A toy quadcopter's arms must click into their open and folded positions and stay there in flight. This spring does that at each hinge. Datum, in mm: centre of the peg that carries it.

- The peg is 3.4 square. The height free for the spring is 5.25.
- The hinge's axis is parallel to the peg, at x 15.8, y -6.5.
- The arm's root is round there, 4.7 in radius at the spring's mid-height (4.8 at its foot, with 1° of draft), with two beads 0.64 high that pass under the spring near each end of the fold.
- It must hold at least 60 mN·m. A sudden throttle change turns the arm with 12 mN·m.
- It must not rattle between the beads.
- Left and right hinges are mirror images, and one spring should serve both.
- 800,000 a year, pressed on by hand.

Acetal springs back well and slides on other plastics without grease, so a moulded leaf can be spring and rubbing nose in one.

The leaf tapers from 2.2 mm at the eye to 1.2 mm at the nose, which spreads the bending along it. At 5 mm high it has a stiffness of about 11 N/mm. At mid-height the nose is drawn 0.3 mm into the arm's root, so a new spring is always pressed on and can't rattle. Over a bead it lifts 0.3 + 0.64 = 0.94 mm, with about 10.3 N. At the eye that gives 10.3 x 12.7/3.9 = 34 MPa, a little over half of what acetal bears before it yields. I estimate 70 mN·m of holding torque from a new spring, which a test must confirm.

It will not stay at that. At each stop the nose rests on a bead's flank, lifted 0.52 mm with 5.7 N, and the arm breaks away at about 7.6 N. Acetal can lose half of a steady force within weeks, which leaves 70 x (7.6 - 2.9)/7.6 = 43 mN·m. That is still over three times what the throttle gives, but short of the 60 asked. Between the beads the nose is then pressed in by only 0.3 - 0.26 = 0.04 mm, which moulding tolerances can use up, so the arm may rattle.

So the leaf must change. It needs 2.4 mm at the eye and 1.3 mm at the nose, thickened on the side away from the arm, and a nose 0.1 mm longer. The peg must grow to 4 mm square and the eye to 6 mm. That makes about 15.3 N/mm. At a stop the nose is then lifted 0.62 mm with 9.5 N, and the arm breaks away at 0.79 x 15.3 = 12.1 N. With half of the 9.5 N lost, 70 x (12.1 - 4.7)/7.6 = 68 mN·m is left, and between the beads the nose is still pressed in by 0.4 - 0.31 = 0.09 mm. Over a bead the leaf gives 1.04 x 15.3 = 15.9 N and bears 15.9 x 12.4/4.7 = 42 MPa, about two thirds of its yield. That force would twist the 3.4 mm ABS peg with 31 MPa, more than it bears, but a 4 mm one with only 19.

Springs of the new shape that have stood loaded on an arm for six weeks must be tested too, and the leaf must not go into production until those hold 60 and don't rattle.

The eye is 0.08 mm smaller than the peg and grips it. Top and bottom are alike, so turning the spring over suits it to the opposite hand.

CAD program (CadQuery, mm):

```python
"""Detent."""

import cadquery as cq

BEAD_HEIGHT = 0.6
NOSE_R = 0.45
PRELOAD = 0.4  # at the foot of the arm's root; its draft leaves 0.3 at the spring's mid-height
LEAF_LENGTH = 15.8
LEAF_ROOT = 2.2
LEAF_TIP = 1.2
LEAF_HEIGHT = 5
PEG = 3.4
EYE = 5.4
PRESS = 0.08

inner, end = -LEAF_ROOT / 2, LEAF_LENGTH + NOSE_R
bead_bottom, bead_top = inner - BEAD_HEIGHT - PRELOAD, inner + LEAF_TIP - 0.1

eye = (
    cq.Workplane("XY")
    .center(0.2, 0)
    .rect(EYE + 0.4, EYE)
    .extrude(LEAF_HEIGHT / 2, both=True)
    .edges("|Z")
    .fillet(0.8)
)
leaf = (
    cq.Workplane("XY")
    .polyline([
        (0, inner),
        (end, inner),
        (end, inner + LEAF_TIP),
        (EYE / 2, inner + LEAF_ROOT),
        (0, inner + LEAF_ROOT),
    ])
    .close()
    .extrude(LEAF_HEIGHT / 2, both=True)
)
bead = (
    cq.Workplane("XY")
    .center(LEAF_LENGTH, (bead_bottom + bead_top) / 2)
    .rect(2 * NOSE_R, bead_top - bead_bottom)
    .extrude(LEAF_HEIGHT / 2, both=True)
    .edges("|Z and <Y")
    .fillet(NOSE_R - 0.01)
)
peg = cq.Workplane("XY").box(PEG - PRESS, PEG - PRESS, 2 * LEAF_HEIGHT)

result = eye.union(leaf).union(bead).cut(peg)
```
